Housing of a 1,000 V solar cable connector. It insulates the live parts and latches to the male half. 1,000,000 a year, outdoors, -40 to +85 °C. Sizes in mm; x = 0 is the joint face, positive toward the cable.

Male half: bore 8.1 to x -23, mouth 9.7 to -5, outside 10.5 at the latches, O-ring 7.5 x 1.3, pin 4.0; window edges at -7.5, 15.4 apart; 80 N pull, finger release.

Inside: socket 5.4 across, from -14.4; contact 6.1 wide, 1.2 to 23.3, reaching 4.35 below the axis and 5.15 above; spring 11.5 across, from 5.2; guide rim 12.3 across, 23.3 to 25.4, pushed rearward by 80 N; seal bead 13.0 at 28.5, on a 9.8 spigot.

Outside: M16 x 1.5 cap, its mouth moving from 16.5 to 11.5; ratchet ring, bore 14.8, 13.6 to 17, toe 1.8 wide; collet ring 14.2 across, from 31, must not turn.

One piece has to be insulator, spring latch and threaded barrel, so I injection mould it in PA6 V0, a flame-retardant grade that can flex. Two jaws part through the axis and form hooks, grooves and thread. A core from each end forms the bores, which widen outward.

The socket's seat lies 8.1 mm behind a 5.5 mm mouth, out of a finger's reach. The O-ring groove is 7.6 across, which gives a 19% squeeze in the 9.7 mouth.

Each latch arm is 1.05 thick and 6 wide, with 7.2 mm from root to hook. Moving the hook in by 0.7 mm takes about 10 N.

The barrel's bore starts at 11.9 to clear the spring. Two barbs 0.25 high catch the guide's rim; their 45 degree faces let them strip off the core. The ring's groove leaves 0.87 mm of wall, and two keys stand either side of its toe. Four lugs on the barrel's end stop the collet from turning.

The model, in CadQuery:

```python
"""Body."""

import cadquery as cq
from math import hypot, radians, sqrt, tan

DRAFT = 0.6
SLOPE = tan(radians(DRAFT))
PLAY = 0.1
NOSE_R, NOSE_L, MOUTH_R, NOSE_BORE_R = 4.0, 22.5, 2.75, 2.55
FLAT_Y, FLAT_END = 3.55, -5.6
STEP_R, STEP_L = 4.6, 4.5
ORING_X = -2.4
GROOVE_R, GROOVE_W = 3.8, 1.7  # the mate squeezes the O-ring by 19%
LIP_R, LIP_L = 2.15, 1.5  # leads the pin in
SOCKET_X, SOCKET_BORE_R, SOCKET_FLAT_Y = -14.4, 2.75, 2.65
ARM_L, ARM_H, ARM_TIP_H, ARM_T = 12.1, 6.0, 5.4, 1.05
ARM_Y, ARM_SPLAY = 6.2, 0.55
HOOK_X, HOOK_Y, HOOK_RAKE = -7.6, 8.4, 0.2  # raked, so that a pull draws the hook in deeper
PLATE_T, PAD_H = 1.1, 11  # the pads meet the bell without a blend
WEB_T = 1.6  # floor of the pockets
RIBS, RIB_PITCH, RIB_R, RIB_RISE, RIB_H, RIB_TOP = 5, 2.55, 9.9, 0.22, 0.65, 0.9
POCKET_Y = (6.9, 7.4)
BELL_L = 11.2
BELL = [(0.1, 5.6), (3, 6.5), (6, 8.5), (9, 9.9), (BELL_L, 10.2)]
THREAD_D = 16
THREAD_X = 18
BARREL_END = 31
NECK_R, SEAT_R = 7.9, 6.95
KEY_R, KEY_Y, KEY_W, SHORT_KEY_L = 8.05, 1, 1.8, 1.2
CHAMBER_X, CHAMBER_R, POCKET_LEAD_IN = 4.6, 5.95, 8
RING_X = 13.6
RING_END = 17
CAP_X = 16.5
CAP_TRAVEL = 5
BAND_T = 0.4
BAND_R = 2.05
CONTACT_X = 1.2
CONTACT_T = 0.6
TROUGH_R, TROUGH_Z = BAND_R + BAND_T, -1.3
CONTACT_R = TROUGH_R + CONTACT_T
GUIDE_END = 27
FLANGE_END = 25.4
BARB_H, BARB_LAND, BARB_ROOM, BARB_ANGLE = 0.25, 0.4, 0.2, 90  # two barbs in the barrel catch the guide's flange
BEAD_R = 6.5
COLLET_R = 7.1
LUGS = 4
LUG_W = 2.4
LUG_L = 1.2


def turned(points, angle=360):
    return cq.Workplane("XY").polyline(points).close().revolve(angle, (0, 0, 0), (1, 0, 0))


def across(x):
    return cq.Workplane("YZ", origin=(x, 0, 0))


def half_turn(part):
    return part.rotate((0, 0, 0), (1, 0, 0), 180)


def barrel_r(x):
    return CHAMBER_R + (x - CHAMBER_X) * SLOPE


def nose_core():
    """The nose's bore as far as the lip."""
    lip = SOCKET_X - LIP_L
    return turned([(-NOSE_L, 0), (-NOSE_L, MOUTH_R), (LIP_L - NOSE_L, NOSE_BORE_R), (lip, NOSE_BORE_R - (NOSE_L + lip) * SLOPE),
                   (lip + LIP_L / 2, LIP_R + LIP_L * SLOPE), (SOCKET_X, LIP_R), (SOCKET_X, 0)])


def barb():
    """It ends short of the seal's seat and lets the contact's walls pass; its catch slopes at 45 degrees, so that it strips off the core."""
    foot, wall = FLANGE_END + BARB_ROOM, barrel_r(FLANGE_END)
    catch = turned([(foot - PLAY, wall + PLAY), (foot + BARB_H, wall - BARB_H), (foot + BARB_H + BARB_LAND, wall - BARB_H), (GUIDE_END, wall + PLAY)],
                   BARB_ANGLE)
    return catch.rotate((0, 0, 0), (1, 0, 0), -BARB_ANGLE / 2)


def socket_section(plane, grow=0):
    """A circle with a flat on either side."""
    r, y = SOCKET_BORE_R + grow, SOCKET_FLAT_Y + grow
    z = sqrt(r**2 - y**2)
    return (plane.moveTo(y, -z).lineTo(y, z).threePointArc((0, r), (-y, z))
            .lineTo(-y, -z).threePointArc((0, -r), (y, -z)).close())


def trough_section(plane, r):
    """Round below, square above."""
    return (plane.moveTo(-r, TROUGH_Z).threePointArc((0, TROUGH_Z - r), (r, TROUGH_Z))
            .lineTo(r, TROUGH_Z + r).lineTo(-r, TROUGH_Z + r).close())


def barrel_core():
    """The band's bore, a flared pocket that turns the contact into line, and the chamber for clamp, guide and seal."""
    pocket = CONTACT_X - 2 * PLAY
    length = pocket - SOCKET_X
    bore = socket_section(across(SOCKET_X)).workplane(offset=length)
    bore = socket_section(bore, length * SLOPE).loft(ruled=True)
    chamber = turned([(pocket, 0), (pocket, CONTACT_R), (CHAMBER_X, 4.5), (CHAMBER_X, CHAMBER_R),
                      (BARREL_END - 0.8, barrel_r(BARREL_END - 0.8)), (BARREL_END, BEAD_R), (BARREL_END, 0)])
    length = CHAMBER_X - pocket
    trough = trough_section(across(pocket), CONTACT_R + PLAY).workplane(offset=length)
    trough = trough_section(trough, CONTACT_R + PLAY + length * tan(radians(POCKET_LEAD_IN))).loft(ruled=True)
    catch = barb()
    return bore.union(chamber).union(trough).cut(catch).cut(half_turn(catch))


def grip():
    """The shoulder plate and both ribbed pads, pocketed from above and below."""
    ribs = []
    for k in range(RIBS):
        x, r = k * RIB_PITCH + 0.1, RIB_R + k * RIB_RISE
        ribs += [(x - 0.4, r - RIB_H - RIB_RISE / 2), (x, r), (x + RIB_TOP, r), (x + RIB_TOP + 0.4, r - RIB_H + RIB_RISE / 2)]
    ribs = ribs[1:-1]
    section = (
        cq.Sketch()
        .polygon([(0, 0), (0, STEP_R), *ribs, (BELL_L, 0), (0, 0)])
        .vertices(cq.selectors.BoxSelector((-1, STEP_R + 1, -1), (2 * BELL_L, 2 * RIB_R, 1)))
        .fillet(0.4)
    )
    pads = (
        cq.Workplane("XY")
        .placeSketch(section)
        .revolve(360, (0, 0, 0), (1, 0, 0))
        .intersect(cq.Workplane("XY").box(4 * BELL_L, 4 * RIB_R, PAD_H))
    )
    near, far = POCKET_Y
    start, end = PLATE_T, BELL_L - 2
    lean = (far - near) / (end - start)
    grow = PAD_H / 2 * SLOPE
    rim_near, rim_far = near + grow * (hypot(1, lean) - lean), far + grow * (hypot(1, lean) + lean)
    pocket = (
        cq.Workplane("XY", origin=(0, 0, WEB_T / 2))
        .polyline([(start, -near), (end, -far), (end, far), (start, near)]).close()
        .workplane(offset=PAD_H / 2)
        .polyline([(start - grow, -rim_near), (end + grow, -rim_far), (end + grow, rim_far), (start - grow, rim_near)]).close()
        .loft(ruled=True)
    )
    return pads.cut(pocket).cut(pocket.mirror("XY"))


def latch_arm():
    back, tip = ARM_Y + ARM_T, ARM_Y + ARM_SPLAY
    arm = (
        cq.Workplane("XY")
        .polyline([(HOOK_X - 0.5, HOOK_Y), (HOOK_X, HOOK_Y), (HOOK_X - HOOK_RAKE, back - ARM_SPLAY * HOOK_X / ARM_L), (-0.4, back), (0.5, back + 0.5),
                   (0.5, ARM_Y - 0.5), (-0.4, ARM_Y), (-ARM_L, tip), (-ARM_L, tip + 0.65)])
        .radiusArc((HOOK_X - 0.5, HOOK_Y), 16)
        .close()
        .extrude(ARM_H, both=True)
    )
    side = (
        cq.Workplane("XZ")
        .moveTo(1, 0)
        .lineTo(1, ARM_H / 2)
        .lineTo(HOOK_X - 1, ARM_H / 2)
        .tangentArcPoint((-ARM_L - 0.2, ARM_TIP_H / 2), relative=False)
        .lineTo(-ARM_L - 0.2, 0)
        .close()
        .extrude(-2 * HOOK_Y)
        .mirror("XY", union=True)
    )
    return arm.intersect(side)


def lugs():
    """They stand on the barrel's end, clear of the seal's way in, and keep the cap from twisting collet and cable"""
    blocks = across(BARREL_END).polarArray(COLLET_R, 0, 360, LUGS).rect(LUG_W, LUG_W).extrude(LUG_L)
    return across(BARREL_END).circle(COLLET_R).circle(BEAD_R).extrude(LUG_L).intersect(blocks)


def body_outside():
    front, rear = ORING_X - GROOVE_W / 2, ORING_X + GROOVE_W / 2
    seat, seat_end, crest = RING_X - PLAY, RING_END + PLAY, THREAD_D / 2
    stop = CAP_X - CAP_TRAVEL
    profile = [(0.05, STEP_R + 0.25), (-0.2, STEP_R), (rear, STEP_R), (rear, GROOVE_R), (front, GROOVE_R), (front, STEP_R),
               (0.8 - STEP_L, STEP_R), (-STEP_L, NOSE_R + 0.08), (FLAT_END, NOSE_R),
               (0.15 - NOSE_L, NOSE_R), (-NOSE_L, NOSE_R - 0.15), (-NOSE_L, 0), (BARREL_END, 0),
               (BARREL_END, crest - 0.8), (BARREL_END - 0.8, crest), (THREAD_X, crest), (THREAD_X - 0.2, NECK_R),
               (seat_end, NECK_R), (seat_end, SEAT_R), (seat, SEAT_R), (seat, NECK_R),
               (stop, NECK_R), (stop - 0.02, BELL[-1][1] - 0.3)]
    body = (
        cq.Workplane("XY")
        .spline(BELL)
        .polyline(profile[::-1], includeCurrent=True)
        .close()
        .revolve(360, (0, 0, 0), (1, 0, 0))
        .edges("%CIRCLE")
        .filter(lambda e: round(e.radius(), 2) in (GROOVE_R, SEAT_R))
        .fillet(0.25)
    )
    lean = FLAT_Y - NOSE_R * SLOPE
    flat = (
        across(-NOSE_L)
        .polyline([(FLAT_Y, 0), (lean, -NOSE_R), (STEP_R, -NOSE_R), (STEP_R, NOSE_R), (lean, NOSE_R)])
        .close()
        .extrude(NOSE_L + FLAT_END)
    )
    body = body.cut(flat).cut(flat.mirror("XZ"))
    for y, length in ((KEY_Y, seat_end - seat), (-KEY_Y - KEY_W, SHORT_KEY_L)):  # keys on both sides of the ring's toe
        key = cq.Workplane("XY", origin=(seat, y, -KEY_R)).box(length, KEY_W, KEY_R, centered=False)
        body = body.union(key.intersect(across(seat).circle(KEY_R).extrude(length)))
    arm = latch_arm()
    return body.union(lugs()).union(grip()).union(arm).union(half_turn(arm))


result = body_outside().cut(nose_core()).cut(barrel_core())
```
